- The rear wall of a tool rack: it keeps the frame square and fixes it to the building.
- Datum: the middle of the rack's rear face; the rack is 680 mm wide and 1,800 mm high.
- Frame: on each side a steel channel shows a flat rear flange from x = 313.8 to 338.8, over nearly the full height.
- The sheet must not stand out beyond the rack's outline.
- Wall fixing: four M10 anchors, set from the rack's open front. A plinth and a fascia, each 66 mm deep, fill the bottom and top.
- Load: someone pulls on the top shelf with 300 N, 1,525 mm above the floor.
- 150 a year.

A frame of upright channels leans over easily; a flat sheet welded across it acts as a shear panel and stops that. Laser-cut DC01 is enough, with no folds at this length.

The sheet is 672 × 1,794 mm. It stays 4 mm inside the rack's sides and 3 mm inside top and bottom, so no edge stands out. It still covers 22 mm of each flange for spot welds.

The anchor holes are 11 mm for M10. They lie 40 mm inside the channels and 132 mm from top and bottom, which puts them about 65 mm clear of plinth and fascia for a socket.

The upper pair is 1,668 mm above the floor. If the rack's own weight is ignored, a 300 N pull puts 300 × 1,525 / 1,668 = 274 N on the two, or 137 N each. The sheet is 2 mm thick, so the anchor heads bear on firm metal.

The part in CadQuery (millimetres):

```python
"""Rack back."""

import cadquery as cq

RACK_W = 680
RACK_H = 1800
RACK_T = 1.2
BACK_T = 2
CHANNEL_DEEP = 25
FASCIA = 66
RACK_IN = RACK_W / 2 - RACK_T - CHANNEL_DEEP
SIDES = (1, -1)


def corners(x, y):
    return [(sx * x, sy * y) for sx in SIDES for sy in SIDES]


result = (
    cq.Workplane("XY")
    .rect(RACK_W - 8, RACK_H - 6)
    .extrude(BACK_T)
    .edges("|Z")
    .fillet(2)
    .pushPoints(corners(RACK_IN - 40, RACK_H / 2 - 2 * FASCIA))  # for M10 wall anchors
    .circle(5.5)
    .cutThruAll()
)
```
